Within a plug-in relay, a conductor must take 17 A from a hollow pin up to a contact terminal. Put the origin at the centre of the pin's lower tip. The pin stands upright, with a bore of 1.78 mm narrowing to 1.5 mm at the tip, where the joint is soldered. The terminal is 0.8 mm thick and faces along y; its fork comes down from above at x -6.46, y -4.10 and closes to a 1.45 mm eye at height 22.6, to be soldered too. A steel plate surrounds the pins: its hole has a radius of 13.7 mm about x 3.34, y 8.06, and its top is at height 16.1. Keep about 4 mm of air to that plate. One per relay, 100,000 a year.

Both ends are soldered and nothing moves, so a bent piece of tinned copper wire is enough. At 1.4 mm diameter it passes the pin's 1.5 mm tip and has 1.54 mm² of section. Over some 30 mm that is about 0.33 milliohm, or 0.1 W at 17 A.

The wire rises straight for 19 mm before it turns. That takes it past the steel plate with 4.3 mm to the edge of the hole, and the slanting part then crosses well above the plate. It arrives at height 22.6 and runs level along y through the fork, from 0.9 mm before the terminal's middle to 0.9 mm beyond it. The end therefore stands 0.5 mm proud of the terminal for the solder to wet.

The bends have a 1.4 mm radius on the wire's centreline, which soft copper takes easily.

The part in CadQuery (millimetres):

```python
"""Long link left."""

from math import copysign, cos, radians, sin
import cadquery as cq

PIN_CIRCLE = 17.45
PIN_L = 10.5
BEAD_H = 1.2
PIN_NEAR = PIN_CIRCLE / 2 * sin(radians(22.5))
PINS = [(-PIN_CIRCLE / 2 * sin(radians(22.5 + 45 * k)), PIN_CIRCLE / 2 * cos(radians(22.5 + 45 * k))) for k in range(8)]
BOSS_Z = 25.5
PLUG_Z = BOSS_Z + BEAD_H
HINGE_Y = -3.5
SWING = 3
POLE_X = 9.8
BLADE_T = 0.3
BLADE_SEAT = 4.5
CONTACT_ARM = 24.3
CONTACT_H = 1.1
CONTACT_GAP = 0.75
BLOCK_Z = 44.5
SEAT_H = 1.4
TERMINAL_T = 0.8
CRIMP_DOWN = 7.1
SEAT_Z = BLOCK_Z + SEAT_H
BLADE_MID = BLADE_SEAT + BLADE_T / 2
CONTACT_Y = HINGE_Y - BLADE_MID * cos(radians(SWING)) - CONTACT_ARM * sin(radians(SWING))
STACK = BLADE_T / 2 + 2 * CONTACT_H + TERMINAL_T / 2
CLOSED_AT, OPEN_AT = (POLE_X, CONTACT_Y - STACK), (POLE_X, CONTACT_Y + STACK + CONTACT_GAP)
COIL_AT, COMMON_AT = (POLE_X, OPEN_AT[1] + 2 * PIN_NEAR), (10.8, 10.6)
POLE_TERMINALS = [CLOSED_AT, OPEN_AT, COIL_AT, COMMON_AT]
TERMINALS = [(-x, y) for x, y in reversed(POLE_TERMINALS)] + POLE_TERMINALS  # in the order of the pins
LINK_D, LINK_R, LINK_HOOK, LINK_TIP = 1.4, 1.4, 1.9, 0.9
LONG_KNEE = 20
LINK_H = SEAT_Z - CRIMP_DOWN - PLUG_Z + PIN_L


def link_path(pin, knee):
    """Up through a pin, across to its terminal, and through the terminal's fork."""
    x, y = (t - p for t, p in zip(TERMINALS[pin - 1], PINS[pin - 1]))
    return [(0, 0, 0), (0, 0, knee), (x, y - copysign(LINK_HOOK, y), LINK_H), (x, y + copysign(LINK_TIP, y), LINK_H)]


pin = 4
knee = LONG_KNEE

path = cq.Wire.makePolygon([cq.Vector(*p) for p in link_path(pin, knee)]).fillet(LINK_R)
wire = cq.Workplane("XY").circle(LINK_D / 2).sweep(path)

result = wire
```
